A welding robot's forearm rolls on one drive and holds the wrist between two cheeks. Datum: where the roll and tilt axes cross. The roll drive's output face is 402 mm behind, 80 mm across, with twelve M4 on 68 mm. The tilt drive seats 51 mm to one side, with a 95 mm flange, a 74 mm pilot and twelve M3 on 84 mm; it goes in through the other cheek, which then takes an 80 × 100 × 10 bearing. The wrist, 100 mm in diameter about the tilt axis and 94 mm wide along it, tilts 135° both ways. Two motors, 40 mm square and 112 mm long, drive it by belts outside the cheeks, at centres of 211 and 315 mm. A 22 mm torch lead follows the roll axis and bows upward when the wrist points down. The motors' four leads come through the roll drive too, in a tube pressed into a 56 mm bore, and rise to the motors through a grommet in a 32 mm hole, which a hooded guide on two M4 screws covers from below. The roll joint sees about 110 N m of bending and 98 N m of torque. 400 a year.

The lead needs the axis, so the motors go above it. They lie crosswise in a closed tunnel, 64 mm over the roll axis, and the lead runs in an open channel underneath. A floor of about 6.5 mm parts the two and keeps spatter off the motors; the guide's hood covers its hole for their leads from below. The arch's front is undercut, which gives the lead room to bow.

These hollows suit sand casting with two cores, and A356 keeps the weight at the end of the arm low.

The cheeks stand 99 mm apart at their bosses, and the tilt drive's seat is sunk 3 mm into the far one. The near one is bored 96 mm, so the tilt drive's 95 mm flange passes, and 100 mm for the bearing. That seat is 0.6 mm deeper than the bearing, so the drive alone locates the wrist sideways.

Both sides are milled flat, 138 mm apart, for the motors' plates and the belt covers. Only eleven of the roll drive's twelve screws are used: the topmost would lie behind the tunnel's floor.

CAD program (FreeCAD, mm):

```python
"""Forearm. The origin is where the roll axis (J4) and the tilt axis (J5) cross, with x forward and z up. Only J4_SEAT and ELBOW_NECK_ZERO are measured from the elbow's axis, 662 behind and 175 below."""

import math
import FreeCAD as App
import Part
from FreeCAD import Vector

PITCH = {3: 0.5, 4: 0.7, 5: 0.8, 6: 1, 8: 1.25, 10: 1.5, 12: 1.75}
CLEARANCE = {3: 3.4, 4: 4.5, 5: 5.5, 6: 6.6, 8: 9, 10: 11, 12: 13.5}
WAYS = {"+x": (1, 0, 0), "-x": (-1, 0, 0), "+y": (0, 1, 0), "-y": (0, -1, 0), "+z": (0, 0, 1), "-z": (0, 0, -1)}


def facing(way, x=0, y=0, z=0):
    """The plane through a point that looks along an axis."""
    x_dir = Vector(0, 1, 0) if way[1] == "x" else Vector(1, 0, 0)
    z_dir = Vector(*WAYS[way])
    return App.Placement(Vector(x, y, z), App.Rotation(x_dir, z_dir.cross(x_dir), z_dir, "ZXY"))


def shifted(plane, x, y, z=0):
    """A plane moved along its own axes."""
    return plane * App.Placement(Vector(x, y, z), App.Rotation())


def offset(plane, distance):
    return shifted(plane, 0, 0, distance)


def polar(radius, angle, centre=(0, 0)):
    return centre[0] + radius * math.cos(math.radians(angle)), centre[1] + radius * math.sin(math.radians(angle))


def spots(plane, points):
    return [shifted(plane, *p) for p in points]


def ring(plane, pcd, count, start=0):
    return spots(plane, [polar(pcd / 2, start + 360 * k / count) for k in range(count)])


def corners(w, h, x=0, y=0):
    return [(x + i * w / 2, y + j * h / 2) for i, j in ((1, -1), (1, 1), (-1, 1), (-1, -1))]


def on_side(way, y, points):
    """Places on a face square to y, given as (x, z)."""
    return [facing(way, x, y, z) for x, z in points]


def turned_by(plane, angle):
    return plane * App.Placement(Vector(), App.Rotation(Vector(0, 0, 1), angle))


def oblong(x0, x1, y0, y1, radius):
    """An outline is a list of circles (x, y, radius), anticlockwise, joined by tangents; a negative radius is hollow."""
    return [(x, y, radius) for x, y in corners(x1 - x0 - 2 * radius, y1 - y0 - 2 * radius, (x0 + x1) / 2, (y0 + y1) / 2)]


def centred(w, h, radius):
    return oblong(-w / 2, w / 2, -h / 2, h / 2, radius)


class Holes:
    """Like holes. Each place lies in a mouth and looks out of the metal."""

    def __init__(self, places, d, depth, pitch=0, bore=()):
        self.places = places
        self.d = d
        self.depth = depth
        self.pitch = pitch  # tapped
        self.bore = bore  # counterbore: diameter, depth
        self.drill = d - pitch
        self.drill_depth = depth + 2 * pitch


class Screws:
    """Like screws. Each place lies in the joint face and looks toward the head; grip is what they clamp."""

    def __init__(self, places, d, grip, length):
        self.places = places
        self.d = d
        self.grip = grip
        self.length = length

    def heads(self):
        return [offset(p, self.grip) for p in self.places]

    def taps(self, depth=None):
        return Holes(self.places, self.d, depth or math.ceil(self.length - self.grip + 1.5 * PITCH[self.d]), PITCH[self.d])

    def holes(self):
        """Clearance holes."""
        return Holes(self.heads(), CLEARANCE[self.d], self.grip)


class Bore:
    """A machined bore below a plane, with its lead-in."""

    def __init__(self, plane, d, depth, lead=0.5):
        self.plane = plane
        self.d = d
        self.depth = depth
        self.lead = lead
        self.floor = offset(plane, -depth)


class Flat:
    """A machined face: what stands on the plane within the outline is cut away, up to height."""

    def __init__(self, plane, outline, height=8):
        self.plane = plane
        self.outline = outline
        self.height = height


class Reducer:
    """Cycloidal or strain-wave unit with its own output bearing. The flange seats on z = 0, the output looks up."""

    def __init__(self, od, flange, case_ring, body, nose, out_z, out_d, out_ring):
        self.od = od
        self.flange = flange
        self.case_ring = case_ring  # bolt circle, count, thread
        self.body = body
        self.nose = nose
        self.out_z = out_z
        self.out_d = out_d
        self.out_ring = out_ring


class Belt:
    """HTD 3M belt from a driven pulley at the origin to the motor's pulley on +x."""

    def __init__(self, teeth, driven, driver):
        r1, r2 = [n * BELT_PITCH / (2 * math.pi) for n in (driven, driver)]
        free = BELT_PITCH * (teeth - (driven + driver) / 2)
        self.centres = (free + math.sqrt(free ** 2 - 8 * (r1 - r2) ** 2)) / 4

    def reach(self, rise):
        """How far the motor lies along one axis when it lies rise along the other."""
        return math.sqrt(self.centres ** 2 - rise ** 2)


ELBOW_OFFSET = 175
FOREARM_LENGTH = 662
STOCK = 3  # on cast faces that are machined
DRAFT = 1.5
ZERO_BLADE = 6


def notch(plane, radius, height, width=ZERO_BLADE, length=10):
    """A zero mark: a slot along the plane's x, from radius outward."""
    return Flat(plane, [(radius + width / 2 + x, 0, width / 2) for x in (0, length)], height)


J4_UNIT = Reducer(115, 9, (102, 12, 4), 90, 90, 21, 80, (68, 12, 4))
J5_UNIT = Reducer(95, 8, (84, 12, 3), 74, 74, 19, 62, (46, 8, 4))
SPIGOT = 2
BELT_PITCH = 3
J5_BELT = Belt(186, 54, 36)
J6_BELT = Belt(246, 48, 24)
FORK_BEARING = (80, 100, 10)
GROMMET_D = 32


def case_screws(unit, seat, length, start=0):
    return Screws(ring(seat, *unit.case_ring[:2], start), unit.case_ring[2], unit.flange, length)


J4_SEAT = facing("+x", 239, 0, ELBOW_OFFSET)
ELBOW_NECK_ZERO = notch(facing("+y", J4_SEAT.Base.x, 62, ELBOW_OFFSET), -11, 5)
CHEEK_R = 65
FOREARM_OUTLINE = [(0, 0, CHEEK_R), (-14, 85, -20), (-275, -798, 900), (-361, 60, 38), (-383, 17, 20), (-265, -702, -700), (-109, -112, -90)]
FOREARM_HALF, CHANNEL_HALF, FORK_HALF, CHEEK_BOSS_R = 69, 59, 51, 59
SIDE_TAP_DEPTH = FOREARM_HALF - CHANNEL_HALF + 3  # through the side walls
CHANNEL_TOP, CHANNEL_REAR = 34, -342
BRIDGE_FRONT = [(-114, 110, 8), (-128, 83.5, -6), (-173, 45, -12)]  # undercut, so that the torch lead can bow up when J5 points down
TUNNEL = [(-175, 46, 6), (-142, 79.5, 6), (-275, -798, 893), (-363, 64, 27.5), (-379, 46, 6)]  # room for the wrist motors
NECK_R, NECK_HOLLOW_R, NECK_BLEND = 64, 55, 6
NECK_SIDE = [(-424, -70, 2), (-401, -70, 2), (-338, 3, 2), (-338, 70, 2), (-424, 70, 2)]
NECK_FACET, NECK_FACET_SLOPE = [(-411, -44, 3), (-340, -44, 3), (-340, 8, 3), (-397, 8, 3)], ((50, -46), (76, 10))  # the flat cheeks under the side covers: outline; (y, z) of the foot and the head
J4_OUTPUT = facing("+x", J4_SEAT.Base.x + J4_UNIT.out_z - FOREARM_LENGTH)
J4_OUTPUT_SCREWS = Screws([p for p in ring(J4_OUTPUT, *J4_UNIT.out_ring[:2]) if p.Base.z < CHANNEL_TOP - 1], 4, 10, 16)  # the topmost hole lies behind the bridge's floor
J4_TUBE_SEAT = 56
HOOD_TOP = 31.4
HOOD_EAR = (14, 6)
FOREARM_NECK_FACE = Flat(facing("-x", J4_SEAT.Base.x + 1 - FOREARM_LENGTH), [(0, 0, NECK_R + 4)])
FOREARM_SKIRT = Bore(FOREARM_NECK_FACE.plane, J4_UNIT.od + 2, 13)
FOREARM_NOSE = Bore(FOREARM_SKIRT.floor, J4_UNIT.nose + 2, J4_UNIT.out_z - 14 - SPIGOT, 0)
FOREARM_SPIGOT = Bore(FOREARM_NOSE.floor, J4_UNIT.out_d, SPIGOT)
FOREARM_TUBE = Bore(FOREARM_SPIGOT.floor, J4_TUBE_SEAT, J4_OUTPUT_SCREWS.grip + 1)
FOREARM_BACK_FACE = Flat(offset(J4_OUTPUT, J4_OUTPUT_SCREWS.grip), [(0, 0, 38.5)], 6.3)
FOREARM_SIDES = [Flat(facing(way, -168, y, 0), centred(490, 230, 10)) for way, y in (("-y", -FOREARM_HALF), ("+y", FOREARM_HALF))]
FOREARM_ZEROS = [notch(turned_by(facing("+y", FOREARM_NECK_FACE.plane.Base.x, ELBOW_NECK_ZERO.plane.Base.y), 180), -9, 5), notch(facing("+y", y=CHANNEL_HALF - 2), CHEEK_R - 1.5, 14)]  # J4, J5
J5_SEAT = facing("-y", y=FORK_HALF)
J5_CASE_SCREWS = case_screws(J5_UNIT, J5_SEAT, 14)
FORK_FLOAT = 0.3  # each side of the outer ring: the J5 unit alone locates the wrist
FORK_BEARING_BORE = Bore(facing("-y", y=-FOREARM_HALF), FORK_BEARING[1], FORK_BEARING[2] + 2 * FORK_FLOAT)
FORK_PASSAGE = Bore(FORK_BEARING_BORE.floor, J5_UNIT.od + 1, 10, 0)
FORK_SEAT = Flat(J5_SEAT, [(0, 0, J5_UNIT.od / 2 + 0.5)], 5)
FORK_PILOT = Bore(J5_SEAT, J5_UNIT.body, FOREARM_HALF - FORK_HALF + 1, 0)
RETAINER_T = 2
RETAINER_SCREWS = Screws(ring(FORK_BEARING_BORE.plane, 109, 3), 3, RETAINER_T, 8)
MOTOR_Z = 64  # the motors stand 3.5 clear of the tunnel's cast floor
J5_MOTOR_SEAT = turned_by(facing("+y", -J5_BELT.reach(MOTOR_Z), FOREARM_HALF, MOTOR_Z), 180)
J6_MOTOR_SEAT = facing("-y", -J6_BELT.reach(MOTOR_Z), -FOREARM_HALF, MOTOR_Z)
MOTOR_WINDOW = (-25, 40, -22, 22)
MOTOR_PLATE_T = 5
MOTOR_PLATE_POINTS = corners(84, 28, 7.5)
J5_PLATE_SCREWS, J6_PLATE_SCREWS = (Screws(spots(seat, MOTOR_PLATE_POINTS), 4, MOTOR_PLATE_T, 12) for seat in (J5_MOTOR_SEAT, J6_MOTOR_SEAT))
COVER_POINTS = [(-72, -17), (-160, 2), (-270, 10), (-388, 13), (-382, 76), (-104, 73)]
NEAR_COVER_SCREWS, FAR_COVER_SCREWS = (Screws(on_side(way, s * FOREARM_HALF, COVER_POINTS), 4, 12, 20) for way, s in (("-y", -1), ("+y", 1)))
LEAD_SEAT = facing("-z", -362, 0, CHANNEL_TOP)
LEAD_PORT = Holes([offset(LEAD_SEAT, 2)], GROMMET_D, 10, bore=(38, 2))
GUIDE_SCREWS = Screws(spots(offset(LEAD_SEAT, CHANNEL_TOP - HOOD_TOP), [(0, -28), (0, 28)]), 4, HOOD_EAR[1], 12)
GUIDE_SEATS = [Flat(p, [(0, 0, 8)], STOCK + 1) for p in GUIDE_SCREWS.places]
GUIDE_TAPS = GUIDE_SCREWS.taps(10)


def segments(outline, inset=0):
    """The edges of an outline: an arc on each circle and a line to the next."""
    circles = [(x, y, r - inset) for x, y, r in outline]
    pairs = list(zip(circles, circles[1:] + circles[:1]))
    normals = [math.degrees(math.atan2(b[1] - a[1], b[0] - a[0]) - math.acos((a[2] - b[2]) / math.hypot(b[0] - a[0], b[1] - a[1]))) for a, b in pairs]
    out = []
    for (a, b), before, after in zip(pairs, normals[-1:] + normals, normals):
        sweep = (after - before) % 360 if a[2] > 0 else -((before - after) % 360)
        start, middle, end = (Vector(*polar(a[2], angle, a), 0) for angle in (before, before + sweep / 2, after))
        out.append(Part.Arc(start, middle, end).toShape())
        out.append(Part.LineSegment(end, Vector(*polar(b[2], after, b), 0)).toShape())
    return out


def shape(outline, inset=0, plane=App.Placement()):
    """The wire along an outline."""
    if len(outline) == 1:
        x, y, r = outline[0]
        wire = Part.Wire([Part.makeCircle(r - inset, Vector(x, y, 0))])
    else:
        wire = Part.Wire(segments(outline, inset))
    return wire.transformed(plane.toMatrix())


def drafted(outline, levels, widest=0, draft=DRAFT, inset=0, plane=facing("-y")):
    """A body between levels that narrows both ways from the widest one. By default the levels lie along -y and the outline is (x, z)."""
    levels = sorted({*levels, *([widest] if min(levels) < widest < max(levels) else [])})
    return Part.makeLoft([shape(outline, inset + abs(h - widest) * math.tan(math.radians(draft)), offset(plane, h)) for h in levels], True, True)


def turned(profile, plane=App.Placement()):
    """A body of revolution about a plane's normal, from (radius, height) corners."""
    points = [Vector(r, 0, h) for r, h in profile]
    half = Part.Face(Part.makePolygon(points + points[:1]))
    return half.revolve(Vector(0, 0, 0), Vector(0, 0, 1), 360).transformed(plane.toMatrix())


def blended(a, b, radius):
    """Two bodies as one, with a fillet where they meet."""
    both = a.fuse(b).removeSplitter().Solids[0]
    seam = []
    for e in both.Edges:
        points = [Part.Vertex(e.valueAt(e.getParameterByLength(t * e.Length))) for t in (0.3, 0.7)]
        if all(p.distToShape(s.Shells[0])[0] < 0.02 for p in points for s in (a, b)):
            seam.append(e)
    return both.makeFillet(radius, seam)


def cutters(feature):
    """The room that a machined feature takes out of the metal."""
    if isinstance(feature, Flat):
        normal = feature.plane.Rotation.multVec(Vector(0, 0, 1))
        return [Part.Face(shape(feature.outline, 0, feature.plane)).extrude(normal * feature.height)]
    r = feature.d / 2
    if isinstance(feature, Bore):
        mouth = [(r + feature.lead, 0), (r, -feature.lead)] if feature.lead else [(r, 0)]
        return [turned([(0, 0), *mouth, (r, -feature.depth), (0, -feature.depth)], feature.plane)]
    mouth = [(r, 0)]
    if feature.bore:
        mouth = [(feature.bore[0] / 2, 0), (feature.bore[0] / 2, -feature.bore[1]), (r, -feature.bore[1])]
    pilot = [(feature.drill / 2, -feature.depth), (feature.drill / 2, -feature.drill_depth)] if feature.pitch else []
    profile = [(0, 0), *mouth, (r, -feature.depth), *pilot, (0, -feature.drill_depth)]
    return [turned(profile, place) for place in feature.places]


def machine(part, *features):
    """Cuts faces, bores and holes out of a part."""
    return part.cut([tool for feature in features for tool in cutters(feature)])


def forearm_pattern():
    """The outside as cast, parted at y = 0."""
    half = FOREARM_HALF + STOCK
    neck = turned([(0, -440), (NECK_R, -440), (NECK_R, -320), (0, -320)], facing("+x"))
    neck = neck.common(drafted(NECK_SIDE, (-70, 70), draft=1, inset=-1)).Solids[0]
    slope = [Vector(0, y, z) for y, z in NECK_FACET_SLOPE] + [Vector(0, -y, z) for y, z in NECK_FACET_SLOPE[::-1]]
    facets = Part.Face(Part.makePolygon(slope + slope[:1])).extrude(Vector(-FOREARM_LENGTH, 0, 0))
    for outline in (NECK_FACET, NECK_SIDE):
        facets = facets.common(drafted(outline, (-FOREARM_HALF + 1, FOREARM_HALF - 1), draft=1))
    forearm = blended(drafted(FOREARM_OUTLINE, (-half, half), draft=1, inset=-1.2), neck, NECK_BLEND)
    return forearm.fuse(facets).removeSplitter()


def forearm_cores():
    """The open channel with the fork and both bores; the motors' tunnel with its two windows."""
    plate = FOREARM_BACK_FACE.plane.Base.x + STOCK
    channel = [(CHANNEL_REAR + 8, -90, 8), (90, -90, 8), (90, 110, 8), *BRIDGE_FRONT, (CHANNEL_REAR + 8, CHANNEL_TOP - 9, 8)]
    throat = turned([(0, plate), (NECK_HOLLOW_R - 6, plate), (NECK_HOLLOW_R, plate + 6), (NECK_HOLLOW_R, CHANNEL_REAR + 20), (0, CHANNEL_REAR + 20)], turned_by(facing("+x"), 90))
    throat = throat.cut(Part.makeBox(100, 140, 40, Vector(plate - 10, -70, CHANNEL_TOP - 0.5)))

    fork = drafted(channel, (-CHANNEL_HALF, CHANNEL_HALF), draft=1)
    for way, face in (("-y", FORK_HALF), ("+y", FORK_HALF - STOCK)):
        fork = fork.cut(turned([(0, face), (CHEEK_BOSS_R - 3, face), (CHEEK_BOSS_R, CHANNEL_HALF + 1), (0, CHANNEL_HALF + 1)], facing(way)))
    fork = fork.fuse(throat).removeSplitter()
    for seat in GUIDE_SEATS:
        fork = fork.cut(turned([(0, -5), (7, -5), (6, STOCK - 1), (0, STOCK - 1)], seat.plane))
    near, far = FORK_PASSAGE.d / 2 - STOCK, FORK_PILOT.d / 2 - STOCK
    fork = fork.fuse(turned([(0, -95), (near - 2, -95), (near, -72), (near, -40), (far, 40), (far, 72), (far - 2, 95), (0, 95)], facing("+y")))
    skirt, tube = FOREARM_NOSE.d / 2 - STOCK, FOREARM_TUBE.d / 2 - STOCK
    fork = fork.fuse(turned([(0, -458), (skirt, -450), (skirt, -408), (tube, -407), (tube, plate + 5), (0, plate + 5)], facing("+x")))

    tunnel = drafted(TUNNEL, (-CHANNEL_HALF, CHANNEL_HALF), draft=1, inset=-0.5)
    for seat in (J5_MOTOR_SEAT, J6_MOTOR_SEAT):
        tunnel = tunnel.fuse(drafted(oblong(*MOTOR_WINDOW, 4), (-14, 28), widest=STOCK, inset=-0.5, plane=seat))
    return fork.removeSplitter(), tunnel.removeSplitter()


forearm = forearm_pattern()
for core in forearm_cores():
    forearm = forearm.cut(core)
forearm = machine(forearm, *FOREARM_SIDES, FOREARM_NECK_FACE, FOREARM_BACK_FACE, FORK_SEAT)
forearm = machine(forearm, FOREARM_SKIRT, FOREARM_SPIGOT, FOREARM_TUBE, FORK_BEARING_BORE, FORK_PILOT)
forearm = machine(forearm, FOREARM_NOSE, FORK_PASSAGE, *FOREARM_ZEROS, *GUIDE_SEATS)
forearm = machine(forearm, J4_OUTPUT_SCREWS.holes(), J5_CASE_SCREWS.taps(), RETAINER_SCREWS.taps(), J5_PLATE_SCREWS.taps(SIDE_TAP_DEPTH), J6_PLATE_SCREWS.taps(SIDE_TAP_DEPTH), NEAR_COVER_SCREWS.taps(SIDE_TAP_DEPTH), FAR_COVER_SCREWS.taps(SIDE_TAP_DEPTH), LEAD_PORT, GUIDE_TAPS)

result = forearm.removeSplitter()
Part.show(result)
```
